Design the low-voltage winding for one limb of an oil-cooled 400 kVA transformer.

- It gives 231 V at 577 A; the core induces 7.7 V in each turn.
- It is wound on a tube of radius 90 with a flat at the front, 82 from the axis.
- Height between the insulating strips at its two ends: 405.
- Outer radius: at most 115, to leave oil space to the next winding.
- Two upright copper bars, 40 x 5, carry the current off at the front, one from the inner end and one from the outer end. They must not bulge the coil beyond the outer radius.
- Loss: at most 800 W at 75 °C. The heat leaves through oil that rises from below.
- It must survive 12.8 kA in a short circuit with little axial thrust.
- Need: 1,800 a year.

231 V at 7.7 V a turn means 30 turns. I wind them from copper foil as high as the coil, 405 x 0.5, with paper between. The current can then spread over the height to match the outer winding, which keeps the axial thrust low.

The section is 202 mm², or 2.9 A/mm². With a mean turn of 0.64 m, the resistance is about 2.0 mΩ and the loss about 670 W.

Foil and paper build up to 19. An oil duct 4 wide, after about twelve turns, brings the outer radius to 113. It runs the full height through 142° on each side. Front and back stay solid.

At the front the bars lie in recesses, one inside the first turn and one outside the last. The inner bar uses the room of the tube's flat, and the outside is flattened at 111, so neither bar stands out.

CAD program (FreeCAD, mm):

```python
"""LV winding."""

import FreeCAD as App
import Part
from FreeCAD import Vector

PACKETS = [(165, 54), (155, 78), (140, 103), (120, 126), (95, 145), (65, 160)]  # width of the strips, depth of the stack
CORE_DEPTH = PACKETS[-1][1]
DUCT = 4
DUCT_SWEEP = 142
TUBE_T = 2
LV_IN, LV_DUCT, LV_OUT, COIL_H = 90, 97.5, 113, 425
EDGE_STRIP_H = 10
LV_H = COIL_H - 2 * EDGE_STRIP_H
LV_FLAT, LV_BUILD = CORE_DEPTH / 2 + TUBE_T, LV_OUT - LV_IN - DUCT  # the former's flat front; foil and paper of 0.125 between the two bars
BAR_W = 40
BAR_T = 5
START_BAR_R = LV_FLAT + BAR_T / 2
FINISH_BAR_R = START_BAR_R + BAR_T + LV_BUILD


def outline(points):
    corners = [Vector(x, 0, z) for x, z in points]
    return Part.Face(Part.makePolygon(corners + corners[:1]))


def ring(outside, bore, height):
    return Part.makeCylinder(outside / 2, height).cut(Part.makeCylinder(bore / 2, height))


def front(radius, flat, height):
    """All that lies before a flat, as wide as the circle."""
    return Part.makeBox(2 * radius, radius, height, Vector(-radius, -flat - radius, 0))


def flatted(radius, flat, height):
    """A cylinder with a flat toward the front."""
    return Part.makeCylinder(radius, height).cut(front(radius, flat, height))


def ducted(inside, duct, outside, height):
    """A coil's ring with an oil duct on each side; the front, where the bars lie, and the back are solid."""
    # Turns and layer paper are drawn as one body
    section = outline([(duct, 0), (duct + DUCT, 0), (duct + DUCT, height), (duct, height)])
    piece = ring(2 * outside, 2 * inside, height)
    for side in (0, 180):
        start = section.rotated(Vector(0, 0, 0), Vector(0, 0, 1), side - DUCT_SWEEP / 2)
        piece = piece.cut(start.revolve(Vector(0, 0, 0), Vector(0, 0, 1), DUCT_SWEEP))
    return piece


height = LV_H

piece = ducted(LV_FLAT - TUBE_T, LV_DUCT, LV_OUT, height)
piece = piece.cut(front(LV_OUT, FINISH_BAR_R + BAR_T / 2, height))
piece = piece.cut(flatted(LV_IN, LV_FLAT, height))
for r in (START_BAR_R, FINISH_BAR_R):
    piece = piece.cut(Part.makeBox(BAR_W, BAR_T, height, Vector(-BAR_W / 2, -r - BAR_T / 2, 0)))

result = piece.removeSplitter()
Part.show(result)
```
